Seven disc springs keep a piezo drive's lever pressed down, and this piece holds them at their set height. From the fixed steel face below as datum, which has an M4 thread 6.5 mm deep, the lever lies between 1 and 4 mm up, with an 8.8 mm hole round the axis. The springs, 8.2 mm inside and 16 mm outside, stand on it and must be held 5.6 mm high, where they push with 330 N. The lever rises 0.2 mm in each stroke, which raises the force to about 360 N, for years of scanning. A platform overhead leaves 12.4 mm above the datum. The yearly number is 300.

The spring height should not depend on how far someone turns a screw. The bolt therefore has a shoulder that lands on the fixed face, and the shank's length, 4 + 5.6 = 9.6 mm, sets the springs by itself.

At 8 mm the shank guides the discs with 0.1 mm all round and passes the lever's hole with 0.4 mm, so nothing rubs there. The head is a hexagon 11 mm across flats and only 2 mm thick, which ends at 11.6 mm, under the platform.

Below the shoulder a relief, 3 mm across and 1.2 mm long, lets it seat squarely. It is the weakest section: 360 / 7.1 = 51 MPa from the springs, besides the tightening. 17-4PH, hardened to H900, leaves plenty for fatigue. The bolt is turned from 11 mm hexagon bar, so the head needs no milling.

The part in FreeCAD (millimetres):

```python
"""Spring bolt, drawn head down: z = 0 is the head's face under the springs, and z runs toward the thread.
The brief's datum, where the shoulder lands, is at z = BOLT_L. TOE_H and TIP_Z are the heights of that
datum and of the lever's top above the underside of the fixed steel."""

import math

import FreeCAD as App
import Part
from FreeCAD import Vector

TOE_H, TIP_Z = 6.5, 10.5
PACK_H = 5.6
BOLT_D = 8
BOLT_HEX = 11
BOLT_HEAD = 2
BOLT_THREAD = 5.5
BOLT_UNDERCUT = 1.2
BOLT_L = TIP_Z + PACK_H - TOE_H

# hexagon head, corners on the x axis
corner_r = BOLT_HEX / 2 / math.cos(math.pi / 6)
corners = [
    Vector(corner_r * math.cos(math.radians(a)), corner_r * math.sin(math.radians(a)), 0)
    for a in range(0, 360, 60)
]
hexagon = Part.Face(Part.makePolygon(corners + corners[:1]))
head = hexagon.extrude(Vector(0, 0, -BOLT_HEAD))

shank = Part.makeCylinder(BOLT_D / 2, BOLT_L)
undercut = Part.makeCylinder(3 / 2, BOLT_UNDERCUT, Vector(0, 0, BOLT_L))
thread = Part.makeCylinder(
    4 / 2, BOLT_THREAD - BOLT_UNDERCUT, Vector(0, 0, BOLT_L + BOLT_UNDERCUT)
)
bolt = head.multiFuse([shank, undercut, thread]).removeSplitter()

# chamfer the tip of the thread
tip = [e for e in bolt.Edges if e.CenterOfMass.z > BOLT_L + BOLT_THREAD - 0.01]
bolt = bolt.makeChamfer(0.4, tip)

result = bolt
Part.show(result)
```
